- Sits on a press's load cell and carries motor, belt tensioner and the screw's upper bearing. The press unit is also lifted by it.
- Datum: screw axis, y to the rear; mm.
- Load cell: rim 150 across, pushed up with 9.8 kN. Eight M8 on 130, the first at 22.5 degrees, pass down through it.
- Bearing: 52 x 15, its underside 4 above the rim; it must take no thrust.
- Motor: 130 square, hanging through this part's level at y 198.5; it slides 10 forward, 4 back. Its carrier on top takes M8 at x ±86, y 148.5 and 248.5.
- Tension bar on top: M8 at x ±86, y 290.
- Belt cover: 211 wide inside, M5 from both sides at y -50 and 200.
- Unit's centre of gravity: y 40. Frame walls: x ±182.
- Indoors, 150 a year.

Belt centres and bearing alignment depend on one flat part, so this is a single 25 mm S235 plate, plasma-cut, ground flat and milled. The 150 mm recess, 3 mm deep, centres it on the cell. The 52 mm bearing seat is cut in the same set-up and has no shoulder, so the bearing floats and all thrust stays in the cell.

The cell's rim lifts against the plate right beside the eight screws, so bending is small. Under their counterbored heads 13 mm of steel remains.

The rear is a fork, open 136 mm, with 3 mm on each side of the motor. Its root lies 12 mm ahead of the motor, enough for the 10 mm slide. The arms carry the M8 threads.

The plate is 210 mm wide, so the cover drops over it with 0.5 mm a side. Two ears reach out to x ±155 and hold M10 lifting eyes outside the cover, level with the centre of gravity.

The part in OpenSCAD (millimetres):

```openscad
// Drive plate.

$fn = 96;
eps = 0.01;

SIDES = [-1, 1];
PITCH = 0.8;  // M5
CLEAR = 9;  // M8
unit_circle = 130;
unit_screws = 8;
unit_sink = [14, 9];
housing_d = 150;
drive_w = 210;
drive_t = 25;
drive_recess = 3;
drive_front = -100;
drive_rear = 300;
// the lifting eyes stand outside the belt cover, abreast of the unit's centre of gravity
ear_x = 135;
ear_y = 40;
ear_w = 40;
drive_eyes = [for (s = SIDES) [s * ear_x, ear_y]];
top_bearing = [20, 52, 15];
belt_centres = 198.5;
motor_w = 130;
motor_slots = [for (sx = SIDES, sy = SIDES) [sx * 86, sy * 50]];
bar_w = 20;
hood_thread = 10;

// Arc of radius p.z in the right-angled corner p, between its neighbours a and b.
function corner(a, p, b) =
    let (
        q = [p.x, p.y],
        da = [a.x, a.y] - q,
        db = [b.x, b.y] - q,
        u = da / norm(da),
        v = db / norm(db),
        r = p.z,
        steps = $fn / 4
    )
    r == 0 ? [q] : [
        for (i = [0 : steps])
            let (t = 90 * i / steps)
            q + r * (u * (1 - sin(t)) + v * (1 - cos(t)))
    ];

// A shape through right-angled corners [u, v, radius].
module outline(points) {
    n = len(points);
    polygon([
        for (i = [0 : n - 1])
            each corner(points[(i + n - 1) % n], points[i], points[(i + 1) % n])
    ]);
}

// A hole from the origin, against z.
module drill(d, depth) {
    translate([0, 0, -depth])
        cylinder(d = d, h = depth + eps);
}

// A blind thread, with the core hole three pitches deeper.
module tap(d, depth) {
    drill(d, depth);
    drill(d - PITCH, depth + 3 * PITCH);
}

module spots(points) {
    for (p = points)
        translate([p.x, p.y, drive_t])
            children();
}

unit_holes = [
    for (i = [0 : unit_screws - 1])
        let (a = (i + 0.5) * 360 / unit_screws)
        unit_circle / 2 * [cos(a), sin(a)]
];
bar_holes = [for (i = [0, 2]) [motor_slots[i].x, 0]];
drive_threads = [
    for (p = motor_slots) [p.x, belt_centres + p.y],
    for (p = bar_holes) [p.x, drive_rear - bar_w / 2]
];

x = drive_w / 2;
fork = motor_w / 2 + 3;
root = belt_centres - motor_w / 2 - 12;
tip = ear_x + ear_w / 2;
near = ear_y - ear_w / 2;
far = ear_y + ear_w / 2;
half = [
    [x, drive_front, 6],
    [x, near, 6],
    [tip, near, 12],
    [tip, far, 12],
    [x, far, 6],
    [x, drive_rear, 0],
    [fork, drive_rear, 0],
    [fork, root, 10]
];

difference() {
    linear_extrude(drive_t)
        outline([
            each half,
            for (i = [len(half) - 1 : -1 : 0]) [-half[i].x, half[i].y, half[i].z]
        ]);

    // hood threads
    for (s = SIDES, y = [-50, 200])
        translate([s * drive_w / 2, y, drive_t / 2])
            rotate([0, s * 90, 0])
                tap(5, hood_thread);

    rotate([180, 0, 0])
        drill(housing_d, drive_recess, $fn = 192);

    // housing seat 6304; the ring floats, so all thrust passes the load cell
    translate([0, 0, drive_t])
        drill(top_bearing[1], drive_t + eps);

    spots(unit_holes) {
        drill(CLEAR, drive_t + eps);
        drill(unit_sink[0], unit_sink[1]);
    }
    spots(drive_threads)
        drill(8, drive_t + eps);
    spots(drive_eyes)
        drill(10, drive_t + eps);
}
```
